A lifting carriage slides up and down an aluminium post. Its load hangs forward of the lifting rods, so the carriage wants to tip, and the left guide must hold it upright.

Datum: the post flange's front face at its free edge, on the carriage plate's upper side. x is forward, y outward, z up.

- The flange is 4 mm thick (x −4 to 0) and runs outward from y = 0.
- Behind it, screw ends reach in as far as y 26.5 along the travel.
- The carriage plate lies under z = 0, with M6 threads at x 31, y −4 and y 14.
- A cross tube stands on the plate from x 41 on.
- The tipping moment is up to 47 N m about y.
- Travel is 180 mm at 5.5 mm/s, with no lubrication that could soil clothes.
- 12 a year.

The guide must grip both faces of the flange and run dry, so I mill it from acetal, which slides on aluminium without grease.

Height is what tames the moment. Over 100 mm, 47 N m becomes about 700 N near either end. With a lower shoe these forces, and the friction they cause, would rise.

The slot is 4.5 mm wide, with 0.25 mm of play on each face and 0.5 mm at the flange's edge. The shoe laps the flange by 23 mm and so passes the screw ends with 3.5 mm to spare.

The rear cheek is 13.75 mm thick, and 12.5 mm at its root. If 700 N acts halfway out on a third of its height, its root sees about 10 MPa. The slot's corners are rounded by 1 mm there, against cracks. In a plain slot this rounding would reach 0.5 mm over the flange and stand 0.13 mm proud at its edge, so under load the square edge would cut into the root before the flange's face bears. The slot therefore widens by 1.25 mm on each side over its last 2.5 mm. There the rounding ends 0.25 mm outside the line of the slot's faces, so the flange clears it even when its edge touches the root. A T-slot cutter with a neck under 4.5 mm mills this widening from the shoe's end.

A foot 24 mm high reaches forward to x 40, just short of the tube, and takes the two M6 screws.

CAD program (CadQuery, mm):

```python
"""Left shoe."""

import cadquery as cq

CLEAR = {3: 3.4, 4: 4.5, 5: 5.5, 6: 6.6, 8: 9}  # ISO 273 medium
POST_T = 4
SHOE_BACK, SHOE_FRONT, SHOE_FOOT, SHOE_H, SHOE_FOOT_H = 18, 20, 40, 100, 24
SHOE_LAP, SHOE_WEB, SHOE_PLAY, SHOE_EDGE_PLAY, SHOE_ROOT_R = 23, 14, 0.25, 0.5, 1
SHOE_RELIEF_W, SHOE_RELIEF_L = 1.25, 2.5  # the slot widens at its root, so that the flange's square edge clears the rounding
SHOE_SCREWS = [(31, -4), (31, 14)]  # ahead of the post, and outward from its flange's edge

SHOE_OUTLINE = [(-SHOE_BACK, 0), (SHOE_FOOT, 0), (SHOE_FOOT, SHOE_FOOT_H), (SHOE_FRONT, SHOE_FOOT_H), (SHOE_FRONT - 6, SHOE_H), (-SHOE_BACK, SHOE_H)]
SHOE_SLOT = (-POST_T - SHOE_PLAY, SHOE_PLAY)

shoe = (
    cq.Workplane("XZ", origin=(0, SHOE_LAP, 0))
    .polyline(SHOE_OUTLINE)
    .close()
    .extrude(SHOE_WEB + SHOE_LAP)
    .edges("|Y")
    .edges(cq.selectors.NearestToPointSelector((SHOE_FRONT, 0, SHOE_FOOT_H)))
    .fillet(6)
    .edges("|Y")
    .edges(cq.selectors.NearestToPointSelector((SHOE_FOOT, 0, SHOE_FOOT_H)))
    .fillet(2)
    .edges("|Y and >Z")
    .fillet(3)
)

(rear, front), step = SHOE_SLOT, SHOE_RELIEF_L - SHOE_EDGE_PLAY
slot = (
    cq.Workplane("XY")
    .polyline([
        (rear, SHOE_LAP), (front, SHOE_LAP), (front, step),
        (front + SHOE_RELIEF_W, step), (front + SHOE_RELIEF_W, -SHOE_EDGE_PLAY),
        (rear - SHOE_RELIEF_W, -SHOE_EDGE_PLAY), (rear - SHOE_RELIEF_W, step), (rear, step),
    ])
    .close()
    .extrude(SHOE_H)
    .edges("|Z and (<X or >X)")
    .fillet(SHOE_ROOT_R)
)

shoe_holes = cq.Workplane("XY").pushPoints(SHOE_SCREWS).circle(CLEAR[6] / 2).extrude(SHOE_FOOT_H + 2)

result = shoe.cut(slot).cut(shoe_holes)
```
